Job: a seat for the rubber flap that works as a pool robot's rear drain valve. Pump suction pulls the flap inward and shut; the weight of water pushes it outward when the robot is lifted.

Everything is measured from the centre of the shell's rear window, 118 x 40 mm, seen from behind. The flap is 120 mm wide and 1.5 mm thick. Four plugs along its lower edge, at x = ±15 and ±45, y = -47, snap through 3.2 mm holes in a wall of 2.6 mm. It reaches 4 mm below and 53 mm above the plugs, and swings out by 12 degrees.

Bosses of an outer panel come through the shell at (±74, 13) and (±74, -25), and end in one upright plane. Screws of 3.5 mm enter them from inside. Foam floats limit the depth to 10 mm inward of that plane. Water mustn't bypass the valve round its edge. Offer the flap at least 3,500 mm² of drain area.

The flap needs a flat seat with large holes, yet suction mustn't draw it through them. I divide the area into fourteen windows of 14 x 21 mm, about 4,090 mm² in all. Bars of 2.5 to 3 mm between them support the rubber. The flap overlaps the outer windows by 3.5 mm at the sides and 2.5 mm at the top.

The seat is the back of a shallow tray, 137 x 82.5 mm. The tray gives the flap room to swing, and its walls run out to within 0.1 mm of the curved shell, which leaves almost no way round the valve. The back lies 6.6 mm inward of the bosses' plane, clear of the floats.

Four ears with 4 mm holes meet the panel's bosses, so the same screws hold both parts.

It is hidden from the sun, so ABS is enough, injection moulded with side walls that thin from 2.6 mm at the back to 2.1 mm at the lower wall's outer edge, and the 2.6 mm back that the plugs need. The walls taper both ways from the ears' plane, where the mould parts.

The model, in CadQuery:

```python
"""Drain grille.

The origin is the robot's, not the window's: x = 0 is the robot's middle, y points to the rear, z up from the floor.
The window's centre lies at x = 0, z = 208, and the panel's bosses end at y = 174.6.
"""

import math
from itertools import accumulate
import cadquery as cq

SKIN = [
    (20, 0, 0, 210, 0, -225, 224, 84, 78, 11, 17),
    (50, 0, 0, 208, 0, -219, 219, 80, 74, 11, 17),
    (80, 0, 0, 206, 0, -213, 214, 76, 70, 11, 17),
    (108, 0, 0, 203, 0, -207, 209, 70, 64, 11, 16),
    (134, 0, 0, 196, 0, -201, 205, 60, 56, 12, 15),
    (150, 0.01, 0, 181, 0, -196, 201, 52, 48, 12, 14),
    (164, 0.05, 0, 163, 0.01, -193, 197, 47, 41, 8, 13),
    (183, 0.11, 0, 149, 0.035, -189, 191, 44, 37, 6, 12),
    (208, 0.095, 0, 139, 0.035, -175, 186, 38, 33, 15, 11),
    (232, 0.08, 0, 132, 0.03, -159, 182, 33, 30, 21, 10),
    (257, 0.075, 0.6, 124, 0.015, -138, 178, 31, 28, 20, 8),
    (269.5, 0.065, 1, 112, 0.005, -116, 173, 31, 26, 16, 7),
    (274, 0.058, 1, 92, 0, -88, 163, 30, 24, 10, 6),
    (274.5, 0.058, 1, 76, 0, -61, 151, 25, 20, 8, 5),
    (274.5, 0.058, 1, 60, 0, -32, 138, 20, 16, 6, 4),
    (274.5, 0.058, 1, 46, 0, -3, 126, 15, 12, 5, 3),
    (274.5, 0.058, 1, 34, 0, 22, 115, 11, 9, 4, 2),
    (274.5, 0.058, 1, 24, 0, 42, 106, 8, 6, 3, 2),
    (274.5, 0.058, 1, 16, 0, 58, 99, 5, 4, 2, 1),
    (275.2, 0.039, 0, 9, 0, 70, 93, 3, 2, 1, 1),
]
CROWN_ACROSS, CROWN_ALONG = 0.00085, 0.00012
SHELL_WALL = 2.8
VENT_HALF = 62
VENT_BARS = 6
BAR_PITCH = 16.5
PANEL_SCREWS = [(x, z) for x in (-74, 74) for z in (183, 221)]
GRILLE_Y = 172
GRILLE_WALL = 2.6
GRILLE_BACK, GRILLE_LOW, GRILLE_HIGH = 168, 153.5, 236  # the tray in which the rear flap swings
DRAIN_PLUGS, DRAIN_PLUG_Z = (-45, -15, 15, 45), 161  # the flap is held at its lower edge


def lean(height, draft):
    return abs(height) * math.tan(math.radians(draft))


def ring(z, rise, crown, half, narrowing, front, rear, r_front, r_rear, bulge_front, bulge_rear):
    def end(tip, r, bulge):
        way = 1 if tip < rear else -1
        side_y = tip + way * (bulge + 1.15 * r)
        side_x = half - narrowing * side_y
        start = side_x - r
        a = cq.Vector(start, tip + way * bulge * 0.6, 0)
        b = cq.Vector(side_x, tip + way * bulge * 0.6 * (1 + 2 * r / start), 0)
        c = cq.Vector(side_x, side_y, 0)
        corner = [
            (a * (1 - t) ** 2 + b * (1.7 * t * (1 - t)) + c * (t * t)) * (1 / (1 - 0.3 * t * (1 - t)))
            for t in (0, 0.25, 0.5, 0.75, 1)
        ]
        return [cq.Vector(start * t, tip + way * bulge * 0.6 * t * t, 0) for t in (0, 0.4, 0.75)] + corner

    nose, tail = end(front, r_front, bulge_front), end(rear, r_rear, bulge_rear)[::-1]
    left = nose + [nose[-1] + (tail[0] - nose[-1]) * t for t in (0.15, 0.5, 0.85)] + tail
    plan = [(p.x, p.y) for p in left] + [(-p.x, p.y) for p in left[-2:0:-1]]
    return [cq.Vector(x, y, z + rise * y - crown * (CROWN_ACROSS * x * x + CROWN_ALONG * y * y)) for x, y in plan]


def skin(depth):
    """The solid under the outer skin, so far below it."""
    rings = [ring(*row) for row in SKIN]
    middle = rings[len(rings) // 2]
    run = [0, *accumulate((b - a).Length for a, b in zip(middle, middle[1:] + middle[:1]))]
    wires = []
    for k, points in enumerate(rings):
        inner = []
        for j, p in enumerate(points):
            around = (points[(j + 1) % len(points)] - p).normalized() + (p - points[j - 1]).normalized()
            if k == 0:
                out = around.cross(cq.Vector(0, 0, 1))
            elif k == len(rings) - 1:
                out = cq.Vector(0, 0, 1)
            else:
                out = around.cross((rings[k + 1][j] - p).normalized() + (p - rings[k - 1][j]).normalized())
            inner.append(p - out.normalized() * depth)
        wires.append(cq.Wire.assembleEdges([cq.Edge.makeSpline(inner, periodic=True, parameters=run)]))
    return cq.Solid.makeLoft(wires)


def drain_holes():
    """Windows under a drain flap, and the holes for its plugs, which lie on y = 0."""
    place = cq.Workplane("XZ", origin=(0, GRILLE_BACK + GRILLE_WALL, DRAIN_PLUG_Z))
    windows = (
        place.center(0, 28)
        .rarray(BAR_PITCH, 24, VENT_BARS + 1, 2)
        .rect(14, 21)
        .extrude(GRILLE_WALL)
        .edges("|Y")
        .fillet(1.5)
    )
    plugs = (
        cq.Workplane("XZ", origin=(0, GRILLE_BACK + GRILLE_WALL, DRAIN_PLUG_Z))
        .pushPoints([(x, 0) for x in DRAIN_PLUGS])
        .circle(1.6)
        .extrude(GRILLE_WALL)
    )
    return windows.union(plugs)


def grille_tray(depth, start, end):
    """The tray's outline, so far inside it, between two y; it narrows toward the end."""
    width = 2 * (VENT_HALF + 6.5 - depth)
    height = GRILLE_HIGH - GRILLE_LOW - 2 * depth
    r = 11 - depth
    less = lean(end - start, 0.6)
    foot = cq.Sketch().rect(width, height).vertices().fillet(r)
    top = cq.Sketch().rect(width - 2 * less, height - 2 * less).vertices().fillet(r - less)
    return (
        cq.Workplane("XZ", origin=(0, start, (GRILLE_LOW + GRILLE_HIGH) / 2))
        .placeSketch(foot, top.moved(cq.Location(cq.Vector(0, 0, start - end))))
        .loft(ruled=True)
    )


lugs = (
    cq.Workplane("XZ", origin=(0, GRILLE_Y, 0))
    .pushPoints([(x - math.copysign(2, x), z) for x, z in PANEL_SCREWS])
    .rect(14, 10)
    .extrude(-GRILLE_WALL)
    .edges("|Y")
    .fillet(3)
)
screw_holes = (
    cq.Workplane("XZ", origin=(0, GRILLE_Y - 1, 0))
    .pushPoints(PANEL_SCREWS)
    .circle(2)
    .extrude(-5)
)

result = (
    grille_tray(0, GRILLE_Y, GRILLE_BACK)
    .union(grille_tray(0, GRILLE_Y, 205))
    .intersect(cq.Workplane(obj=skin(SHELL_WALL + 0.1)))
    .union(lugs)
    .cut(grille_tray(2.3, 205, GRILLE_BACK + GRILLE_WALL))
    .cut(drain_holes())
    .cut(screw_holes)
)
```
